A hydraulic relief valve is set by a spring that holds this piece on the edge of a 2 mm hole, and it must lift when the oil in the hole reaches 180 bar. That edge lies at the floor of a recess 6 mm across and 2 mm deep; measured from it, a hollow adjusting screw with an 8 mm bore begins at 3 mm and has its closed end at 29 mm, and one turn brings it 1 mm nearer. The spring, 7.5 mm across, of 1.2 mm wire, 22.7 mm long when free and with a rate of 10.6 N/mm, sits in that bore against the closed end and must be 18 mm long before adjustment, and at least 1.5 mm of lift must remain after the full turn. Yearly need is 3,000, in oil at up to 80 °C and 200 bar.

At 180 bar the oil lifts with π/4 × 2² × 18 MPa = 57 N, so a small spring is enough. The tip is a slender cone of about 53 degrees that closes on the hole's edge in a line. It is 5 mm across at its base and so fits into the 6 mm recess.

Behind it, a collar 7.7 mm across and 8 mm long runs in the adjuster's bore. The 0.3 mm of play lets the cone centre itself on the hole and lets oil get past as it moves. The spring stands on the collar, 11 mm above the seat, which gives the 18 mm asked for and 4.7 × 10.6 = 50 N, or 158 bar, to start from.

A 4.6 mm stem guides the spring inside and stops the lift after 2.5 mm, or 1.5 mm with the adjuster fully in. The tip therefore never leaves the recess. Turned from 42CrMo4, the piece is hardened to 50 HRC and its cone ground.

CAD program (FreeCAD, mm):

```python
"""Pilot cone."""

import FreeCAD as App
import Part
from FreeCAD import Vector

PILOT_Z = -31
PILOT_T = 14
PILOT_SUNK = 2
PILOT_LIFT = 2.5
CONE_COLLAR = 11
ADJUSTER_POCKET = 26
CONE_Z, ADJUSTER_Z = PILOT_Z + PILOT_T - PILOT_SUNK, PILOT_Z + PILOT_T + 1
CONE_OUT = [(0.3, -1.4), (2.5, 3), (3.85, 3), (3.85, CONE_COLLAR), (2.3, CONE_COLLAR),
            (2.3, ADJUSTER_Z + ADJUSTER_POCKET - CONE_Z - PILOT_LIFT)]

outline = [(0, CONE_OUT[0][1]), *CONE_OUT, (0, CONE_OUT[-1][1])]
points = [Vector(r, 0, z) for r, z in outline]
profile = Part.Face(Part.makePolygon(points + [points[0]]))
piece = profile.revolve(Vector(0, 0, 0), Vector(0, 0, 1), 360)

result = piece
Part.show(result)
```
